The jaw set of an air nipper hangs on a 4.96 mm steel screw across an aluminium fork. Owners pull that screw at every jaw change, and the bare aluminium would wear. Design the lining for its holes: one per cheek, 3,000 a year.

Each cheek is 6.45 mm thick. The jaw set moves right beside its inner face, so nothing may stand out there. On the outer face, an 8 mm screw head bears on one side of the fork and a 10 mm washer on the other; neither is tightened hard. Add no more than 1 mm to the outside of each cheek.

Each hole carries 550 N across the screw, falling to almost nothing between cuts. Expect oil mist and resin dust. The hole in the cheek is yours to size.

Strength is not the issue: the bare screw would press on the cheek with only 550 / (5 x 6.45) = 17 MPa. The bush is there for wear, so it is steel, turned and reamed from heat-treated 42CrMo4 bar and blackened against rust.

The bore is 5 mm, which leaves 0.04 mm round the screw. The outside is 8.02 mm and presses into an 8 mm hole, giving a wall of 1.5 mm.

At 6.3 mm long, the bush ends 0.15 mm inside the cheek and stays clear of the jaws. A flange 10 mm across and 0.6 thick sets the depth and keeps head and washer off the aluminium. Small chamfers at both ends of the bore lead the screw in.

CAD program (build123d, mm):

```python
"""Cheek bush. z = 0 is the underside of the flange."""

from build123d import *

LEAD_IN = 0.5
SMALL_LEAD = 0.3
PRESS = 0.02  # of the bush in its hole, in diameter
PIVOT_D = 5
BUSH_D, FLANGE_D, FLANGE = 8, 10, 0.6
BUSH_LENGTH = 6.3

bore_r, seat_r, edge = PIVOT_D / 2, (BUSH_D + PRESS) / 2, SMALL_LEAD
with BuildPart() as bush:
    with BuildSketch(Plane.XZ):
        Polygon((bore_r + edge, FLANGE), (FLANGE_D / 2, FLANGE), (FLANGE_D / 2, 0), (seat_r, 0),
                (seat_r, LEAD_IN - BUSH_LENGTH), (seat_r - edge, -BUSH_LENGTH), (bore_r + edge, -BUSH_LENGTH),
                (bore_r, edge - BUSH_LENGTH), (bore_r, FLANGE - edge), align=None)
    revolve(axis=Axis.Z)

result = bush.part
```
